This piece joins a folding drone arm to two hub plates; 800 a year, outdoors in spray. Datum: the hinge, with x outward, y across, z up from the arm's axis.

Plates: faces at z = -38 and 41, M5 holes at x = -15 and 109, y = ±36. They can be drilled further at assembly.
Arm: a 60 mm round root, 62 mm over its bushes, on a 10 mm pin at z = 30, 80 mm under its head. It folds up 90 degrees. Its heel ends at x = -14.5, z = -30. A lug 40 mm wide hangs to z = -46 from x = 89. Lowered, the root needs a rest.
Jaws: two, on upright 6 mm shoulder screws with M5 ends, 70 mm under the head, at x = 133, y = ±43; their ears are 43.9 mm high.
Catch: an M16 x 1.5 plunger from +y at x = 55, z = 8.75.
Room: y = ±42 up to x = 120.

Peak thrust is 560 N upward at x = 1,367. The jaws hold the arm at x = 200.

Peak thrust puts 560 x 1,367 / 200 = 3.8 kN up on the jaws and 3.3 kN down on the hinge pin. That calls for 7075, milled from a U extrusion.

Two walls from y = 31.1 to 41 leave 0.1 mm beside each bush. The folding heel swings 61.7 mm from the pin, down to z = -31.7, so there is no floor under the hinge. The floor starts at x = 32 and ends at 76, before the lug, and its top at z = -30 is the lowered root's rest. At the outer end each wall becomes a fork with a 44 mm slot, and the jaw's ear passes the vertical load straight into it.

Pockets from outside thin the walls to a 2 mm web. Full thickness stays round the hinge pin, the screws and the plunger's thread. Screws alone would let the plates slip under the arm's moment, so each plate also gets two 5 mm dowels at x = 42. Their holes are reamed through plate and cradle together at assembly.

The model, in CadQuery:

```python
"""Cradle."""

import math
import cadquery as cq

ARM_Z = 960
PIN_Z = 30
FLOOR_Z = 922
ROOF_Z = 1001
CRADLE_IN, CRADLE_OUT, CRADLE_BACK, CRADLE_END = 31.1, 41, -22, 123  # 0.1 clear of each bush's flange
CRADLE_FLOOR, CRADLE_WEB, CRADLE_TAPPED = (32, 76), 2, 11
CRADLE_SCREWS = [(x, y) for x in (-15, 109) for y in (-36, 36)]
CRADLE_POCKETS = {side: [(-9, -33), (103, -33), (103, 36), (end, 36), (end, boss), (32, boss), (32, 36), (13, 36), (13, 17), (-9, 17)] for side, end, boss in ((1, 69, -5), (-1, 52, 22))}
DOWEL_DEEP = 8
DOWEL_SLIP = 5.03
DOWEL_PILOT = 4.8
UPPER_DOWELS, LOWER_DOWELS = [(42, -36), (42, 36)], [(42, -20), (42, 20)]
HINGE_PIN_D = 10
HINGE_PIN_L = 80
PIN_SEAT_D = 17
PIN_SEAT_Y = CRADLE_OUT - HINGE_PIN_L
CATCH_AT = (55, 8.75)
CATCH_THREAD = 16
CORNER_R = 6.5  # inside corners of milled pockets
JAW_X = 133
JAW_Y = 43
JAW_BOSS_R = 8
JAW_SLOT = 22
JAW_PIN_BORE = 6
JAW_PIN_L = 70
JAW_PIN_PILOT = 5.85
JAW_PIN_LEAD = 0.7
ROOT_D = 60
PITCH = {3: 0.5, 4: 0.7, 5: 0.8, 6: 1, 8: 1.25}
TAP_DRILL = {3: 2.5, 4: 3.3, 5: 4.2, 6: 5, 8: 6.8}


def sin(degrees):
    return math.sin(math.radians(degrees))


def cos(degrees):
    return math.cos(math.radians(degrees))


def block(x, y, z):
    return cq.Workplane("XY", origin=(x[0], y[0], z[0])).box(x[1] - x[0], y[1] - y[0], z[1] - z[0], centered=False)


def holes(d, depth, points, z):
    """Upright drillings from height z; a negative depth goes down."""
    return cq.Workplane("XY", origin=(0, 0, z)).pushPoints(points).circle(d / 2).extrude(depth)


def tapped(d, depth, points, z):
    """Blind threads, drilled three pitches deeper."""
    drilled = depth + math.copysign(3 * PITCH[d], depth)
    return holes(d, depth, points, z).union(holes(TAP_DRILL[d], drilled, points, z))


LOW, HIGH = FLOOR_Z - ARM_Z, ROOF_Z - ARM_Z

cradle = (
    block(CRADLE_FLOOR, (-CRADLE_OUT, CRADLE_OUT), (LOW, HIGH))
    .union(block((CRADLE_BACK, CRADLE_END), (CRADLE_IN, CRADLE_OUT), (LOW, HIGH)))
    .union(block((CRADLE_BACK, CRADLE_END), (-CRADLE_OUT, -CRADLE_IN), (LOW, HIGH)))
    .edges("|Z")
    .edges(cq.selectors.BoxSelector((CRADLE_FLOOR[0] - 1, -CRADLE_IN - 1, LOW), (CRADLE_FLOOR[1] + 1, CRADLE_IN + 1, HIGH)))
    .fillet(CORNER_R)
    .cut(block((CRADLE_BACK, CRADLE_END), (-CRADLE_IN, CRADLE_IN), (-ROOT_D / 2, HIGH)))  # a lowered root lies on the floor
)

for side in (-1, 1):
    # the fork of a jaw
    jaw = [(JAW_X, side * JAW_Y)]
    fork = [(CRADLE_END, CRADLE_IN), (JAW_X - 2, CRADLE_IN), (JAW_X + JAW_BOSS_R * cos(30), JAW_Y - JAW_BOSS_R * sin(30)), (JAW_X, JAW_Y + JAW_BOSS_R), (CRADLE_END, JAW_Y + JAW_BOSS_R)]
    fork = (
        cq.Workplane("XY", origin=(0, 0, LOW))
        .polyline([(x, side * y) for x, y in fork])
        .close()
        .extrude(HIGH - LOW)
        .union(cq.Workplane("XY", origin=(0, 0, LOW)).pushPoints(jaw).circle(JAW_BOSS_R).extrude(HIGH - LOW))
    )
    pocket = (
        cq.Workplane("XZ", origin=(0, side * (CRADLE_IN + CRADLE_WEB), 0))
        .polyline(CRADLE_POCKETS[side])
        .close()
        .extrude(-side * CRADLE_OUT)
        .edges("|Y")
        .fillet(CORNER_R)
    )
    cradle = (
        cradle.union(fork)
        .cut(pocket)
        .cut(holes(JAW_PIN_BORE, -(JAW_PIN_L - JAW_PIN_LEAD), jaw, HIGH))
        .cut(holes(JAW_PIN_PILOT, -JAW_PIN_L, jaw, HIGH))
        .cut(holes(5, LOW, jaw, 0))
    )

hinge_pin = cq.Workplane("XZ", origin=(0, CRADLE_OUT, PIN_Z)).circle(HINGE_PIN_D / 2).extrude(2 * CRADLE_OUT)
pin_seat = cq.Workplane("XZ", origin=(0, PIN_SEAT_Y, PIN_Z)).circle(PIN_SEAT_D / 2).extrude(CRADLE_OUT)
catch = cq.Workplane("XZ").center(*CATCH_AT).circle(CATCH_THREAD / 2).extrude(-CRADLE_OUT)

cradle = (
    cradle.cut(block((CRADLE_END, JAW_X + 20), (-60, 60), (-JAW_SLOT, JAW_SLOT)))
    .cut(hinge_pin)
    .cut(pin_seat)
    .cut(catch)
    .cut(holes(DOWEL_SLIP, -DOWEL_DEEP, UPPER_DOWELS, HIGH))
    .cut(holes(DOWEL_PILOT, -(DOWEL_DEEP + 0.5), UPPER_DOWELS, HIGH))
    .cut(holes(DOWEL_SLIP, DOWEL_DEEP, LOWER_DOWELS, LOW))
    .cut(tapped(5, -CRADLE_TAPPED, CRADLE_SCREWS, HIGH))
    .cut(tapped(5, CRADLE_TAPPED, CRADLE_SCREWS, LOW))
)

result = cradle
```
